A small servo turns a robot's head through one pair of gears. This is the driving gear, which sits on the servo's horn; 300 a year.

- Horn: 20 mm disc, 4 mm thick, with four M3 threads on a 14 mm circle and a screw in the middle that must stay reachable.
- Driven gear: aluminium, module 1, 72 teeth, 20 degree pressure angle, 60 mm away. Its teeth are 10 mm wide and start level with the horn's face.
- The driven gear turns at two thirds of this one's speed, 45 degrees each way.
- Torque here: 1 N m in use, 3 N m at peak.
- It runs beside microphones, without grease.
- Indoors, at room temperature.

Two thirds of the speed at 60 mm centres means 48 teeth of module 1. Acetal against aluminium runs quietly and dry, so this gear is the plastic one.

Its teeth are the weak point. At peak they carry 3,000 / 24 = 125 N. Over a 10 mm width, with a form factor of about 0.40, the root stress is 31 N/mm², roughly half the yield of acetal. In normal use it is a third of that. Making the gear wider than its partner would gain nothing.

It is a plain disc, 50 mm over the teeth and 10 mm thick, without a hub, so several blanks can be hobbed in a stack. Four 3.4 mm holes on the 14 mm circle take M3 screws right through into the horn, which carry the torque without a key or spline in the plastic. A 6 mm hole in the middle leaves the horn's own screw reachable. The teeth are thinned slightly for backlash, 0.2 mm for the pair.

CAD program (CadQuery, mm):

```python
"""Pan pinion."""

import math
import cadquery as cq


def tan(degrees):
    return math.tan(math.radians(degrees))


def polar(radius, degrees):
    return radius * math.cos(math.radians(degrees)), radius * math.sin(math.radians(degrees))


CLEAR = {3: 3.4, 4: 4.5, 5: 5.5, 6: 6.6, 8: 9}  # ISO 273 medium
SERVO = dict(length=40.4, width=20, ears=54.5, ear=2.5, along=49.5, across=10, top=10, bottom=26.7, axis=10.1, face=16.5, horn=20, circle=14, hole=3.4)
MODULE = 1
PINION_TEETH = 48
PINION_W = 10
BACKLASH = 0.2


def circle_of(radius, first=0, count=4):
    return [polar(radius, first + k * 360 / count) for k in range(count)]


def horn_holes(servo):
    return circle_of(servo["circle"] / 2, 45)


def gear_outline(teeth):
    """Involute teeth of 20 degrees, the first on the x axis."""
    pitch = MODULE * teeth / 2
    base, root, tip = pitch * math.cos(math.radians(20)), pitch - 1.25 * MODULE, pitch + MODULE

    def half_angle(r):
        roll = math.acos(base / r)
        return math.degrees((math.pi * MODULE - BACKLASH) / (4 * pitch) + tan(20) - math.radians(20) - math.tan(roll) + roll)

    step = 360 / teeth
    outline = cq.Workplane("XY").moveTo(*polar(root, -half_angle(root)))
    for a in (k * step for k in range(teeth)):
        outline = (
            outline
            .threePointArc(polar(pitch, a - half_angle(pitch)), polar(tip, a - half_angle(tip)))
            .lineTo(*polar(tip, a + half_angle(tip)))
            .threePointArc(polar(pitch, a + half_angle(pitch)), polar(root, a + half_angle(root)))
            .lineTo(*polar(root, a + step - half_angle(root)))
        )
    return outline.close()


pinion = (
    gear_outline(PINION_TEETH)
    .extrude(PINION_W)
    .faces(">Z")
    .workplane(origin=(0, 0, PINION_W))
    .hole(6)  # for the horn's screw
    .pushPoints(horn_holes(SERVO))
    .hole(CLEAR[3])
)

result = pinion
```
